In a floor robot, a moulded air duct is open underneath and stands over the flat chassis floor. Something must seal its foot there and keep its two passages apart: one under 15 kPa suction while cleaning, the other under 20 kPa when the robot is emptied. Measured from the robot's centre, the foot starts at y = 73.5 and spans x = -41 to 44. One passage ends in a round chamber of radius 30.5 about (-11, 115). In this passage's side wall at x = -41 stands a post for a fan screw, 6.6 mm across at the foot and centred on (-39.7, 94.9), so it bulges out to x = -43. Its 3.4 mm core is open underneath and into the passage. The chassis floor beside the post is free as far as x = -45. The other runs back between x = 21 and 44 to a radius of 155 from the robot's centre. The duct's walls are 2 mm thick and their lower edges stay 1.4 mm above the floor when it is screwed down. Fine dust and damp air pass by. The yearly need is 60,000.

A narrow gasket that follows every wall would be limp and hard to lay. I use one full sheet with a simple six-sided outline and one small tab, so the walls may land anywhere on it and it needs no holes.

The material is closed-cell foam, 2 mm thick. The duct's edges stand 1.4 mm above the floor, so they sink in by 0.6 mm, or 30%. That takes up warp in two large mouldings without much force from the duct's screws. The wall between the passages sinks in as well, so the same sheet parts them.

The sheet spans 86 mm across, or 88 mm at the tab, and follows the round chamber with one slanted corner. Its corners are rounded by 1 mm. A steel-rule die cuts it in one stroke.

The tab seals under the fan's post. The post's open core reaches x = -41.37 and the sheet's straight edge lies at x = -41.4. Without a tab only 0.03 mm of foam lies under the post's wall there, and the suction passage draws in air. So the tab runs out to x = -43.5 from y = 90 to y = 100. It covers the whole post with 0.5 mm to spare, and ends 1.5 mm short of where the free floor ends.

The part in OpenSCAD (millimetres):

```openscad
// Floor gasket.

$fn = 96;

BIN_Y = [-6.5, 13, 72];
AIR_FACE = BIN_Y[2] + 1.5;

// Rounds every corner of an outline, outer and inner, to radius r.
module rounded(r) {
    offset(r = -r) offset(delta = r)
        offset(r = r) offset(delta = -r)
            children();
}

// the air duct's walls sink 0.6 into it
module gasket() {
    linear_extrude(height = 2)
        rounded(1)
            polygon([
                [-41.4, AIR_FACE], [44.5, AIR_FACE], [44.5, 148.6], [20.5, 153.7], [-25, 146], [-41.4, 128],
                [-41.4, 100], [-43.5, 100], [-43.5, 90], [-41.4, 90]  // the last four points make the tab under the fan's post
            ]);
}

gasket();
```
